In a small quadcopter this piece roofs the battery bay and carries the flight board, whose gyro must be kept from motor vibration. Take x from the centre, y rearward from the front pair of body bosses and z from the bosses' tops. The four bosses stand at x = ±16.7, y = 0 and 26, and take 1.7 mm screws. The sliding battery's top is at z = -0.35, and the body leaves 34 mm of width between its ribs, and 37.3 mm beside the bosses. The board is 1 mm thick with its underside at z = 5 and has 3.3 mm holes at x = ±12.2, y = -7.7 and 45.7. It rests on rubber rings of 3 mm bore and 1 mm cord, to be squeezed by a fifth. Every gram costs flying time; 60,000 a year.

The squeeze on the rubber rings must not depend on how hard someone turns a screw, and that shapes the posts. Each has a shoulder 0.8 mm under the board, so a 1 mm ring is pressed by a fifth. A 3 mm spigot then runs on through the ring and the board's hole and ends 0.8 mm above the board, at z = 6.8. The screw's washer head, 4.4 mm across, seats on the spigot, and a second ring of the same size, also pressed by a fifth, lies between the board and the head. If the spigots ended level with the board's top, the lower rings would press the board up against the four steel heads, and through these the motors' vibration would reach the gyro. The board so takes eight rings.

The piece is an ABS moulding: a flat plate of 31.6 x 62 x 1.2 mm with four round ears for the body's bosses. The ears are 3.5 mm across and span 36.9 mm, which gives 0.2 mm of play on each side in the 37.3 mm that the body leaves. Ears of 4 mm would span 37.4 mm and foul its walls. Its underside is plain, so the battery slides past with 0.35 mm to spare. A rib 1.2 mm thick joins the front and rear post on each side and stiffens the long plate. Six windows of 8 x 11 mm take out about 0.6 g. The core forms the posts and the plate's edge, and all of it draws in one direction.

CAD program (CadQuery, mm):

```python
"""Deck. The front pair of body bosses is at y = -14 here, and the bosses' tops are at z = 29.8."""

from math import radians, tan
import cadquery as cq

WALL = 1.2  # the plate
SCREW = dict(d=1.7, pilot=1.36, clear=1.9, sink=3.6, boss=3.6)
SMALL = dict(d=1.4, pilot=1.12, clear=1.6, sink=3.0, boss=3.0)
DECK = dict(half=15.8, y0=-26, y1=36, z=29.8)
DECK_SCREWS = [(s * 16.7, y) for s in (1, -1) for y in (-14, 12)]
BOARD = dict(half=15.5, y0=-28, y1=35, z=34.8, thick=1.0)
BOARD_SCREWS, SPIGOT_D = [(s * 12.2, y) for s in (1, -1) for y in (-21.7, 31.7)], 3
RING_SQUEEZED = 0.8  # O-rings of 1 mm cord under and over the board, pressed by a fifth


def peg(at, start, end, d, draft):
    """A round upright boss that narrows toward the end."""
    length = end - start
    return cq.Workplane(obj=cq.Solid.makeCone(
        d / 2, d / 2 - length * tan(radians(draft)), length, cq.Vector(*at, start)
    ))


def pilot(at, mouth, floor, screw):
    """The cored hole for a tapping screw, with its lead-in."""
    r, taper = screw["pilot"] / 2, 0.006 * (mouth - floor)
    return (
        cq.Workplane("XZ")
        .polyline([(0, mouth + 0.01), (r + 0.26, mouth + 0.01), (r + taper, mouth - 0.3), (r - taper, floor), (0, floor)])
        .close()
        .revolve(360, (0, 0), (0, 1))
        .translate((*at, 0))
    )


# the battery bay's roof, which carries the flight board
half, z = DECK["half"], DECK["z"]
top, spigot = BOARD["z"] - RING_SQUEEZED, BOARD["z"] + BOARD["thick"] + RING_SQUEEZED
(x, y0), (_, y1) = BOARD_SCREWS[:2]

windows = (
    cq.Workplane("XY", origin=(0, 5, z))
    .rarray(12, 15, 2, 3)
    .rect(8, 11)
    .extrude(WALL)
    .edges("|Z")
    .fillet(2)
)
part = (
    cq.Workplane("XY", origin=(0, 0, z))
    .moveTo(0, (DECK["y0"] + DECK["y1"]) / 2)
    .rect(2 * half, DECK["y1"] - DECK["y0"])
    .extrude(WALL)
    .edges("|Z")
    .fillet(2)
    .pushPoints(DECK_SCREWS)
    .circle(1.75)  # clears the body's wall by 0.2
    .extrude(WALL)
    .pushPoints(DECK_SCREWS)
    .circle(SCREW["clear"] / 2)
    .cutBlind(WALL)
    .cut(windows)
)

# each screw seats on a spigot, which sets the squeeze of the rings under and over the board
for at in BOARD_SCREWS:
    for end, d in ((top, 5.1), (spigot, SPIGOT_D + 0.1)):
        part = part.union(peg(at, z + 0.5, end, d, 0.6))

ribs = (
    cq.Workplane("XY", origin=(0, 0, z + 0.5))
    .pushPoints([(x, (y0 + y1) / 2), (-x, (y0 + y1) / 2)])
    .rect(1.2, y1 - y0)
    .extrude(top - 0.8 - (z + 0.5), taper=0.6)
)
part = part.union(ribs)

for at in BOARD_SCREWS:
    part = part.cut(pilot(at, spigot, z + WALL, SMALL))

result = part
```
